Needed: 10,000 covers a year for the back of a small gripper's mechanism. Sizes in mm from the middle of the top face of the band below it, z up, x along the jaws' travel, back toward +y.

1. It encloses the rear of a metal head, 43.8 x 19.2 and 18 high, and continues the band's 47 x 22 outline.
2. The head's rear cheek begins at y 3.25. Both its ends have a groove 1.1 deep, from z 0 to 3.4, for holding on to.
3. Pin holes of 2.48 open in the head's back at x ±17, z 4.4, with 1.6 free above the pins.
4. Jaws 9.965 thick slide through the ends above z 6.7, with side grooves from z 13.0 to 16.7 and a web of 5.8.
5. A front cover follows later. Its end walls reach back to y 7.3 under the jaws, and its bridge, 11.5 x 15 with 2 mm corners, lies over the middle.
6. It is pushed on from behind by hand, and must stay put alone. Air is at 5 to 60 °C.

Since it must hold before the other cover arrives, this one gets its own latches. Two arms, 1.1 mm thick at the root, 0.9 mm at the tip and 3 mm high, run forward in the grooves at the cheek's ends and hook round its front edge with 0.6 mm catches. Moulded polyamide bends far enough for that, and a slide from below forms the catches.

The cover stands on the band, and its end walls, 0.1 mm from the head's ends, fix the position along x. Pegs of 2.1 mm in the mouths of the pin holes, with 0.19 mm of play all round, keep it from lifting. The rear wall is 1.3 mm thick.

Under the jaws the wall stops at y 7.4, 0.1 mm behind the front cover. Higher up it closes in to 0.3 mm from the jaws' flanks, and a tab enters each jaw's rear groove with 0.3 mm of room above and below. The top has a notch 0.25 mm larger all round than the bridge, so the gap reads as an even line. A 0.15 mm step carries the seam on up the end faces.

The model, in CadQuery:

```python
"""Rear cover. Rear wall with a notch for the bridge, and two latches that hook round the rear cheek."""

import math
import cadquery as cq

WIDTH, THICK = 47.0, 22.0
ARCH = 0.9  # rise of the narrow faces
CORNER_R = 0.3
SHOULDER_Z = 38.0
BAND_H = 3.0
COVER_H = 19.0
COVER_Z = SHOULDER_Z + BAND_H
LEAD_IN = 0.3
SWITCH_W = 6.5
PIVOT_X, PIVOT_Z = 17.0, 45.4
PIN_D = 2.5
GUIDE_W = 10.0
JAW_Z = 47.7
GROOVE_Z, GROOVE_W, WEB_T = 6.3, 3.7, 5.8
HEAD_W = 43.8
HEAD_T = 19.2
LATCH_DEEP = 1.1
WALL, FIT, DRAFT = 1.3, 0.1, 0.6
TOP_WALL = 0.9
MOULD_R = 0.35  # inside corners of the mouldings
JAW_GAP = 0.3
COVER_R = 0.4
SEAM_Y, SEAM = 7.3, 0.1
BRIDGE_W, BRIDGE_LONG, BRIDGE_R = 11.5, 15.0, 2.0
LINE_W, LINE_DEEP = 0.25, 0.15  # gap between notch and bridge, and step that carries the seam up the end faces
PEG_D, PEG_LONG = PIN_D - 0.4, 1.3  # stand in the mouths of the pin holes
BARB, BARB_LONG, BARB_H = 0.6, 2.0, 3.0
LATCH_T = 0.9
SLOPE = math.tan(math.radians(DRAFT))


def body_blank(corner=CORNER_R):
    """Flat broad faces and arched narrow ones."""
    x, y = WIDTH / 2 - ARCH, THICK / 2
    return (
        cq.Workplane("XY")
        .moveTo(x, -y)
        .threePointArc((WIDTH / 2, 0), (x, y))
        .lineTo(-x, y)
        .threePointArc((-WIDTH / 2, 0), (-x, -y))
        .close()
        .extrude(2 * COVER_H)
        .edges("|Z")
        .fillet(corner)
    )


def cover_skin():
    """Outside of the rear cover, from the band's top face. The top has draft toward the rear."""
    top = cq.Plane(origin=(0, GUIDE_W / 2 + JAW_GAP, COVER_H), xDir=(1, 0, 0), normal=(0, SLOPE, 1))
    above = cq.Workplane(top).rect(2 * WIDTH, 2 * WIDTH).extrude(2 * COVER_H)
    skin = body_blank(COVER_R + FIT).cut(above).faces(">Z").edges().fillet(COVER_R)

    # A fine step carries the seam on up the rear cover's end faces, and runs out in their arch
    y = SEAM_Y + SEAM
    x = WIDTH / 2 - ARCH * (2 * y / THICK) ** 2 - LINE_DEEP
    step = (
        cq.Workplane("XY")
        .polyline([(x, y), (WIDTH, y), (WIDTH, THICK), (x - SLOPE * (THICK - y), THICK)])
        .close()
        .extrude(2 * COVER_H)
    )
    return skin.cut(step).cut(step.mirror("YZ"))


def cover_room(deep=THICK):
    """The drafted room inside the rear cover."""
    x, y, z = HEAD_W / 2 + FIT, HEAD_T / 2 + FIT, COVER_H - TOP_WALL
    far, grow = y - deep, SLOPE * deep
    section = (
        cq.Workplane("YZ")
        .polyline([(y, -COVER_H), (y, z), (far, z + grow), (far, -COVER_H)])
        .close()
        .extrude(WIDTH, both=True)
    )
    return (
        cq.Workplane("XY", origin=(0, 0, -COVER_H))
        .polyline([(-x, y), (x, y), (x + grow, far), (-x - grow, far)])
        .close()
        .extrude(2 * COVER_H)
        .edges("|Z and >Y")
        .fillet(2 * MOULD_R)
        .intersect(section)
        .faces(">Z")
        .edges("not <Y")
        .fillet(MOULD_R)
    )


def cover_shell():
    """The rear part of the skin. It has a tab in the jaws' grooves."""
    opening, tab = GUIDE_W / 2 + JAW_GAP, WEB_T / 2 + JAW_GAP
    sill, low = JAW_Z - COVER_Z - JAW_GAP, JAW_Z - COVER_Z + GROOVE_Z + JAW_GAP
    high = low + GROOVE_W - 2 * JAW_GAP
    seam = SEAM_Y + SEAM
    section = (
        cq.Workplane("YZ")
        .polyline([(THICK, 0), (seam, 0), (seam, sill), (opening, sill), (opening, low), (tab, low), (tab, high), (opening, high),
                   (opening, 2 * COVER_H), (THICK, 2 * COVER_H)])
        .close()
        .extrude(WIDTH, both=True)
        .edges("|X and <Y")
        .fillet(CORNER_R)
    )
    return cover_skin().intersect(section)


def bridge_notch(grow=0.0):
    return (
        cq.Workplane("XY", origin=(0, 0, COVER_H))
        .rect(BRIDGE_W + 2 * grow, BRIDGE_LONG + 2 * grow)
        .extrude(2 * WALL, both=True)
        .edges("|Z")
        .fillet(BRIDGE_R + grow)
    )


def cover_pegs():
    return (
        cq.Workplane("XZ", origin=(0, HEAD_T / 2 + FIT, PIVOT_Z - COVER_Z))
        .pushPoints([(-PIVOT_X, 0), (PIVOT_X, 0)])
        .circle(PEG_D / 2)
        .extrude(PEG_LONG)
        .faces("<Y")
        .edges()
        .chamfer(LEAD_IN)
    )


cover = cover_shell().cut(cover_room()).cut(bridge_notch(LINE_W)).union(cover_pegs())

# Latches
inside, root, catch = HEAD_W / 2 - LATCH_DEEP + FIT, HEAD_T / 2 + 2 * FIT, SWITCH_W / 2 - FIT
latch_side = (
    cq.Workplane("YZ")
    .polyline([(root, 0), (root, BARB_H), (0, BARB_H - SLOPE * root), (0, 0)])
    .close()
    .extrude(WIDTH, both=True)
)
latch = (
    cq.Workplane("XY")
    .polyline([(inside, root), (inside, catch), (inside - BARB, catch), (inside - BARB, catch - LEAD_IN), (inside + LEAD_IN, catch - BARB_LONG),
               (inside + LATCH_T, catch - BARB_LONG), (HEAD_W / 2 + FIT, SEAM_Y + SEAM), (HEAD_W / 2 + 2 * FIT, SEAM_Y + SEAM), (HEAD_W / 2 + 2 * FIT, root)])
    .close()
    .extrude(BARB_H)
    .intersect(latch_side)
)

result = cover.union(latch).union(latch.mirror("YZ"))
```
